This part rises 40 mm to change a wheel tightener's bolt pattern. Coordinates (across, up) are from the head's axis, in the low position:

- Four guide blocks at (±119, 23) and (±119, -63), each with M6 on 35 x 35.
- Four arms swing about the axis on a 44 mm hub; their 53 mm bosses sit at (±34.6, ±34.6). Their 16 mm pins are at (±84.15, ±33.23). The rise must swing the upper arms 9° and the lower ones 27°, all upward.
- It carries a fifth spindle: a 40.05 mm sleeve at (0, -89), with M10 threads behind at (±33, -113).
- Lifting lugs have M5 threads at (±70, -10) and (±70, -20).
- Stop posts, 16 mm, at (±153, -42) and (±153, 26).

The fifth socket takes 3.1 kN sideways, 316 mm ahead. Six a year.

The arms need room as the part rises past them, so it becomes a U, open at the top, with the fifth spindle in its base. Four slots, 16.1 mm wide, follow each pin's path relative to the plate: 28 mm for the upper pins and 6 mm for the lower, plus 2 mm of overrun at each end.

The side load makes 3.1 kN x 316 mm = 980 N m, or 4.1 kN on each side's blocks. Each side's share passes the web under the lower arms' clearance, which is 44 mm high, or 36 mm net at the M10 clearance hole. At 19 mm thickness that bends with about 160 MPa, so I use quenched and tempered 42CrMo4.

The blank is laser-cut with stock and ground on both faces. Slots and the 40.07 mm sleeve bore are then cut in one clamping, because together they set the bolt pattern. Side tabs 12 mm high meet the stop posts.

The model, in CadQuery:

```python
"""Cam plate."""

from math import atan2, cos, degrees, radians, sin
import cadquery as cq

BOLT_R, FOUR, FIVE, SHIFT = 49, (45, -45, 135, -135), (36, -36, 108, -108), 40
ARM_BOSS = 53
ARM_HUB = 44
FIFTH_SCREWS = (66, 24)
GUIDE_SCREWS = 35
GUIDE_Y, GUIDE_BLOCKS_Z = 119, (-63, 23)
CAM_T, CAM_PIN_AT, CAM_PIN_D, CAM_PLAY, CAM_OVERRUN = 19, (36, 34), 16, 0.1, 2
CAM_TAB_Z = -28
CAM_TAB_H = 12
STOP_POST_Y = 153
SHIFT_Y = 70
LUG_TOP = 10
LUG_SCREWS = (20, 30)
SLEEVE_D = 40
SLEEVE_PRESS = 0.05
DOWEL_FIT = 0.02
CLEAR = {3: 3.4, 4: 4.5, 5: 5.5, 6: 6.6, 8: 9, 10: 11, 12: 13.5, 16: 17.5}
LEAD_IN = 0.5
Y = cq.Vector(0, 1, 0)
SIDES = (1, -1)


def polar(r, angle):
    """A point at an angle from +y toward +x."""
    return cq.Vector(r * sin(radians(angle)), r * cos(radians(angle)), 0)


def turned(point, angle):
    """A point turned about the z axis."""
    c, s = cos(radians(angle)), sin(radians(angle))
    return cq.Vector(point.x * c - point.y * s, point.x * s + point.y * c, 0)


def grid(dx, dy, x=0, y=0):
    return [(x + i * dx / 2, y + j * dy / 2) for i in SIDES for j in SIDES]


def pair(dx, x=0, y=0):
    return [(x + i * dx / 2, y) for i in SIDES]


def mirrored(half):
    """A closed outline from its right half."""
    return [*half, *[(-x, y) for x, y in reversed(half) if x]]


def slot(a, b, width):
    """A cutter for a slot from centre a to centre b."""
    run = b - a
    return (
        cq.Workplane("XY", origin=((a + b) * 0.5).toTuple())
        .slot2D(run.Length + width, width, degrees(atan2(run.y, run.x)))
        .extrude(CAM_T)
    )


SOCKETS_FOUR = [polar(BOLT_R, a) for a in FOUR] + [polar(BOLT_R + SHIFT, 180)]
SOCKETS_FIVE = [polar(BOLT_R, a) for a in FIVE] + [polar(BOLT_R, 180)]
EARS = (1, -1, -1, 1)  # the side of each arm on which its pin stands
CAM_PINS = [p + turned(cq.Vector(s * CAM_PIN_AT[0], CAM_PIN_AT[1], 0), -a) for p, a, s in zip(SOCKETS_FOUR, FOUR, EARS)]
CAM_RUNS = [turned(pin, a - b) - pin - Y * SHIFT for pin, a, b in zip(CAM_PINS, FOUR, FIVE)]
CAM_SLOTS = [(pin - run.normalized() * CAM_OVERRUN, pin + run + run.normalized() * CAM_OVERRUN) for pin, run in zip(CAM_PINS, CAM_RUNS)]
LUG_HOLES = [(s * SHIFT_Y, LUG_TOP - down) for s in SIDES for down in LUG_SCREWS]
FIFTH_HOLES = pair(FIFTH_SCREWS[0], y=SOCKETS_FOUR[4].y - FIFTH_SCREWS[1])
BLOCK_HOLES = [p for s in SIDES for z in GUIDE_BLOCKS_Z for p in grid(GUIDE_SCREWS, GUIDE_SCREWS, s * GUIDE_Y, z)]


def make_cam_plate():
    """Carries the fifth spindle up while its slots swing the other four, whose arms pass through its opening."""
    t, top, edge, knee, low, tip = CAM_T, 49, 143.5, -88, -128, STOP_POST_Y + 6
    under, over = (CAM_TAB_Z + s * CAM_TAB_H / 2 for s in (-1, 1))
    outline = mirrored([(55, low), (edge, knee), (edge, under), (tip, under), (tip, over), (edge, over), (edge, top)])
    plate = cq.Workplane("XY").polyline(outline).close().extrude(t).edges("|Z").fillet(2)

    for width, floor in (
        (2 * SOCKETS_FOUR[0].x + ARM_BOSS + 2, SOCKETS_FOUR[2].y),
        (2 * SOCKETS_FOUR[0].x, -SHIFT - ARM_HUB / 2 - 2),
    ):
        plate = plate.cut(
            cq.Workplane("XY", origin=(0, floor, 0)).rect(width, 3 * top, centered=(True, False)).extrude(t)
        )
    for four, five in zip(SOCKETS_FOUR[2:4], SOCKETS_FIVE[2:4]):
        plate = plate.cut(slot(four, five - Y * SHIFT, ARM_BOSS + 5))
    for a, b in CAM_SLOTS:
        plate = plate.cut(slot(a, b, CAM_PIN_D + CAM_PLAY))

    rims = [e for wire in plate.faces(">Z").val().innerWires() for e in wire.Edges()]
    plate = plate.newObject(rims).chamfer(1)

    sleeve = SLEEVE_D + SLEEVE_PRESS + DOWEL_FIT
    return (
        plate.faces(">Z")
        .workplane(origin=(0, 0, t))
        .pushPoints([(0, SOCKETS_FOUR[4].y)])
        .cskHole(sleeve, sleeve + 2 * LEAD_IN, 90)
        .pushPoints(FIFTH_HOLES)
        .hole(CLEAR[10])
        .pushPoints(BLOCK_HOLES)
        .hole(CLEAR[6])
        .pushPoints(LUG_HOLES)
        .hole(CLEAR[5])
    )


result = make_cam_plate()
```
